This is the cross member of a vehicle's bumper. Datum is the middle of its upper edge on the chassis side. Two arms of 30 mm square tube butt against that side, centred 143 mm either side of the middle and with their tops 3 mm below datum. A cover sheet is welded flush with the top. On the far side it carries a flat steel blade, straight to 308 mm each way, with a contact strip from 6 to 32 mm below datum. The strip's lead, in an 8 mm bush, must pass through at the middle, 19 mm down. The member may be up to 50 mm deep and must not hang below the strip. The drives can push with 880 N, acting as far as 390 mm from the middle. Outdoors. 300 a year.

A push near the tip bends the beam most at the nearer arm: 880 N × (390 − 143) mm = 217 N m. Square-cut tube of 40 × 30 × 1.5 mm, laid with its 40 mm side in the direction of the push, has a section modulus of about 2,200 mm³ there. That gives about 100 MPa, and S235 is strong enough and welds to the arms' cover sheet and the blade.

The beam is 596 mm long and ends 10 mm before the blade's bends. Its 30 mm height stays above the strip's lower edge.

An 8 mm hole goes through both walls at the middle for the lead. With the push at a tip, the moment there is half as large, and the weakened section sees about 60 MPa.

Saw and drill make the whole piece. It is coated after welding.

The part in CadQuery (millimetres):

```python
"""Bumper beam."""

import cadquery as cq

TUBE_WALL = 1.5
TUBE_R = 3
BEAM_W, BEAM_H, BEAM_HALF = 40, 30, 298
EDGE_H = 26

EDGE_Z = (-6 - EDGE_H, -6)
EDGE_LEAD = [(0, sum(EDGE_Z) / 2)]  # the way of the contact edge's lead

beam = (
    cq.Workplane("XY", origin=(BEAM_W / 2, 0, -BEAM_H / 2))
    .box(BEAM_W, 2 * BEAM_HALF, BEAM_H)
    .edges("|Y")
    .fillet(TUBE_R)
)
bore = (
    cq.Workplane("XY", origin=(BEAM_W / 2, 0, -BEAM_H / 2))
    .box(BEAM_W - 2 * TUBE_WALL, 2 * BEAM_HALF, BEAM_H - 2 * TUBE_WALL)
    .edges("|Y")
    .fillet(TUBE_R - TUBE_WALL)
)
lead = cq.Workplane("YZ").pushPoints(EDGE_LEAD).circle(8 / 2).extrude(BEAM_W)

result = beam.cut(bore).cut(lead)
```
